In a toy bead launcher one gear, turning at 2.2 turns a second on a fixed 3 mm steel pin, must draw a sprung piston back 19.6 mm once a turn and let it go, and work the breech too. Along the pin from the gear case's wall, an acetal pinion of 10 teeth, module 0.5, shifted +0.3 and 15 mm away, drives it between 6.6 and 10.6 mm, while a 21.8 mm wheel on that axis passes at 3.5 to 5.8 mm; a plate with a 20.8 mm hole stands at 10.9 to 12.4 mm; the piston's module 1 rack lies from 19.7 to 25.3 mm, its pitch line 9 mm above the pin; and at 25.9 to 28.7 mm the breech's finger, 2.1 mm above the pin's axis and 3.1 mm ahead, must go back 10.5 mm, stay there, and be freed about 3 ms before the piston. The ratio is 5:1, a stall gives 0.24 N m, the lid's 6 mm boss, which takes the pin's end, stands at 29.1 mm, and we need 50,000 a year.

One moulding in PA6 does all three jobs, so their timing is fixed by the mould and not by assembly.

The driven wheel has 50 teeth of module 0.5, shifted -0.3. Its inner hub is 6.6 mm across, to pass the neighbour's wheel. Beyond the plate, a pitch radius of 9 mm gives a module 1 gear of 18 teeth, of which only four are left; when they run out, the piston is free. A stall puts 0.24 / 0.009 = 27 N on a tooth, about 16 MPa over the rack's width. A buttress as tall as the teeth runs from the wheel to them and backs them up. At 20.1 mm across it still passes the plate's hole.

The cam stands 3 mm high on the end face. Its outer radius of 7.7 mm moves the finger from 3.1 mm ahead of the pin to 7.4 behind, which is the 10.5 asked. It spans 166°, so the breech stays open for the bead. The finger slips off the cam's rounded end at 326.5° of turn, and the last tooth's tip, which is 3.6° wide, holds the rack until 328.7°: 2.2° later, or about 3 ms. The bore is 3.12 mm through hub and wheel, and its draft opens it to 3.4 mm at the end face. A ring-shaped hollow around it leaves walls of 1.1 to 2.5 mm, but a solid buttress would still be 4.6 mm thick and would sink or hold voids. So it has a curved slot 1.5 mm wide, cored from the wheel's side, which leaves about 1.6 mm on either side and at its ends, and 1.5 mm under the teeth.

CAD program (CadQuery, mm):

```python
"""Sector gear."""

import math
import cadquery as cq

WALL = 1.5
DRAFT = 1.0
MODULE, BACKLASH, PINION_SHIFT = 0.5, 0.1, 0.3
STAGES = [(10, 40), (14, 42), (10, 50)]
LAYERS = [(0.25, 3.25), (3.5, 6.3), (6.6, 10.6)]  # where each stage's wheel lies along the axes
BARREL_PITCH = 21
BORE_X = BARREL_PITCH / 2
CHANNEL = 10.15
SECTOR_TEETH = 18
SECTOR_CUT = 4
SECTOR_TURN = 320
SECTOR_PIN_D = 3
CAM_R, CAM_W, CAM_H, CAM_START, CAM_SPAN = 6.75, 2, 3, 170, 166
SLOT_R, SLOT_SPAN = 7.75, 44  # the slot that cores the buttress
PLATE_X = BORE_X - CHANNEL - WALL
TRAIN_X = PLATE_X - 0.25 - LAYERS[2][1]


def slope(degrees):
    return math.tan(math.radians(degrees))


def turned(point, degrees):
    c, s = math.cos(math.radians(degrees)), math.sin(math.radians(degrees))
    return point[0] * c - point[1] * s, point[0] * s + point[1] * c


def spun(profile):
    """A profile (r, z) revolved about z."""
    return cq.Workplane("XZ").polyline(profile).close().revolve(360, (0, 0, 0), (0, 1, 0))


def post(root, tip, d, draft=0.6):
    """A drafted boss, d across at its tip."""
    return spun([(0, root), (d / 2 + abs(tip - root) * slope(draft), root), (d / 2, tip), (0, tip)])


def arc_slot(z, r, start, span, width):
    """The outline of a round-ended slot along an arc about z."""
    inner, outer, end = r - width / 2, r + width / 2, start + span
    return (
        cq.Workplane("XY", origin=(0, 0, z))
        .moveTo(*turned((outer, 0), start))
        .threePointArc(turned((outer, 0), start + span / 2), turned((outer, 0), end))
        .threePointArc(turned((r, width / 2), end), turned((inner, 0), end))
        .threePointArc(turned((inner, 0), start + span / 2), turned((inner, 0), start))
        .threePointArc(turned((r, -width / 2), start), turned((outer, 0), start))
        .close()
    )


def teeth(start, end, module, count, shift=0.0, turn=0.0, keep=None):
    """Involute teeth of 20 degrees, the first centred at turn; keep leaves only so many."""
    pitch = module * count / 2
    base = pitch * math.cos(math.radians(20))
    tip = pitch + module * (1 + max(-0.22, min(shift, 0.25)))
    root = pitch - module * (1.25 - shift)
    thick = module * (math.pi / 2 + 2 * shift * slope(20)) - BACKLASH / 2

    def involute(a):
        return math.tan(a) - a

    def half(r):
        return math.degrees(thick / (2 * pitch) + involute(math.radians(20)) - involute(math.acos(min(base / r, 1))))

    def at(r, a):
        return turned((r, 0), a)

    flank = (base + tip) / 2
    middles = [turn + 360 * k / count for k in range(keep or count)]
    outline = cq.Workplane("XY", origin=(0, 0, start)).moveTo(*at(root, turn - half(base)))
    for middle, following in zip(middles, middles[1:] + [turn + 360]):
        outline = (
            outline.lineTo(*at(base, middle - half(base)))
            .threePointArc(at(flank, middle - half(flank)), at(tip, middle - half(tip)))
            .lineTo(*at(tip, middle + half(tip)))
            .threePointArc(at(flank, middle + half(flank)), at(base, middle + half(base)))
            .lineTo(*at(root, middle + half(base)))
            .threePointArc(at(root, (middle + following) / 2), at(root, following - half(base)))
        )
    return outline.close().extrude(end - start)


def last_wheel():
    wheel = teeth(*LAYERS[2], MODULE, STAGES[2][1], -PINION_SHIFT, 180 / STAGES[2][1])
    groove = spun([(4.2, LAYERS[2][0]), (10.4, LAYERS[2][0]), (10.2, 8.6), (4.4, 8.6)])
    return wheel.union(post(LAYERS[2][0], LAYERS[0][0], 6.6)).cut(groove)


SECTOR_X = BORE_X + 3  # face of the sector, on which the cam stands

end, root, tip = SECTOR_X - TRAIN_X, SECTOR_TEETH / 2 - 1.25, SECTOR_TEETH / 2 + 1
middle = SECTOR_TURN + (SECTOR_CUT - 1) * 180 / SECTOR_TEETH

# buttress under the teeth
wedge = (
    cq.Workplane("XY", origin=(0, 0, LAYERS[2][1]))
    .polyline([(0, 0), *[turned((2 * tip, 0), middle + way * SECTOR_CUT * 180 / SECTOR_TEETH) for way in (-1, 1)]])
    .close()
    .extrude(end - 7 - LAYERS[2][1], taper=DRAFT)
)
buttress = post(LAYERS[2][1], end - 7, 2 * tip + 0.1).intersect(wedge)

cam = arc_slot(end, CAM_R - 0.02, CAM_START, CAM_SPAN, CAM_W).extrude(CAM_H, taper=1)

# slot in the buttress, cored from the wheel's side
slot = arc_slot(LAYERS[2][0], SLOT_R, middle - SLOT_SPAN / 2, SLOT_SPAN, WALL).extrude(
    end - 7 - WALL - LAYERS[2][0], taper=0.55
)

bore_r = (SECTOR_PIN_D + 0.12) / 2
bore = spun([
    (0, 0),
    (bore_r, 0),
    (bore_r, LAYERS[2][1]),
    (bore_r + (end - LAYERS[2][1]) * slope(0.55), end),
    (0, end),
])

result = (
    last_wheel()
    .union(post(LAYERS[2][1], end - 7, 2 * root + 0.05))
    .union(teeth(end - 7, end, 1, SECTOR_TEETH, 0, SECTOR_TURN, SECTOR_CUT))
    .union(buttress)
    .union(cam)
    .cut(slot)
    .cut(bore)
    .cut(spun([(2.8, end), (5.6, end), (5.4, LAYERS[2][1]), (3, LAYERS[2][1])]))
)
```
